This part joins a mower's blade to its motor shaft. The blade weighs 0.10 kg, is 1.52 mm thick and spins at 4,000 rpm in wet grass. It has a 13.2 mm centre hole and four 4.5 mm holes on a 28 mm circle, and is changed often.

Take the blade's upper face as z = 0, z up. The shaft comes from above: 10 mm down to a shoulder at z 14.5, then 8 mm down to its end at z −1.0. The end is tapped M4. A 2 × 2 × 10 mm parallel key stands 0.8 mm proud of the shaft, centred at z 7.5. The motor's housing begins at z 15.5. A guard with a 42.4 mm hole must pass over the hub after it is fitted.

Torque is 0.14 Nm, 0.28 Nm at peak, with shocks when the blade meets a stone. Yearly need: 4,000.

Running true matters most: 0.1 mm off centre at 4,000 rpm pulls with 0.10 kg × 0.0001 m × 419² = 1.8 N. So the blade's face, its 13 mm spigot and the 8.02 mm bore are turned in one chucking, from 6061-T6 aluminium, which stands wet grass and cuts fast.

The flange is 37 mm across, which passes the guard's hole, and 7 mm thick, which gives four M4 threads a good length. The blade's screws go into these from below.

A boss of 18 mm runs up to the shaft's shoulder at z 14.5. The spigot is as long as the blade is thick and ends 0.5 mm below the shaft. A washer and a screw in the shaft's end therefore clamp the hub against the shoulder, not the washer against the shaft.

The keyway is broached, 2 mm wide and 1 mm deep. At peak torque the key's flank sees about 11 MPa (70 N on 0.8 × 8 mm), which leaves room for shocks.

CAD program (CadQuery, mm):

```python
"""Blade hub. z = 0 is the face that the blade lies against. A key drives it, and a screw in the shaft's end clamps it against the shaft's shoulder."""

import cadquery as cq

BLADE_T = 1.52
BLADE_SCREW_R = 14
HUB_D, HUB_T, HUB_BOSS_D, HUB_L, HUB_SPIGOT_D, HUB_BREAK = 37, 7, 18, 14.5, 13, 0.3
DRIVE_KEY_W = 2
HUB_KEYWAY = 1
CUTTER_END_D = 8
HUB_BORE = CUTTER_END_D + 0.02

bore = HUB_BORE / 2
hub = (
    cq.Workplane("XZ")
    .polyline([
        (bore, -BLADE_T), (HUB_SPIGOT_D / 2, -BLADE_T), (HUB_SPIGOT_D / 2, 0), (HUB_D / 2, 0),
        (HUB_D / 2, HUB_T), (HUB_BOSS_D / 2, HUB_T), (HUB_BOSS_D / 2, HUB_L - HUB_BREAK),
        (HUB_BOSS_D / 2 - HUB_BREAK, HUB_L), (bore + HUB_BREAK, HUB_L), (bore, HUB_L - HUB_BREAK),
    ])
    .close()
    .revolve(360, (0, 0), (0, 1))
    .copyWorkplane(cq.Workplane("XY", origin=(0, 0, HUB_T)))
    .polarArray(BLADE_SCREW_R, 45, 360, 4)
    .hole(4)  # M4
)
keyway = cq.Workplane("XY").box(CUTTER_END_D / 2 + HUB_KEYWAY, DRIVE_KEY_W, 3 * HUB_L, centered=(False, True, True))

result = hub.cut(keyway)
```
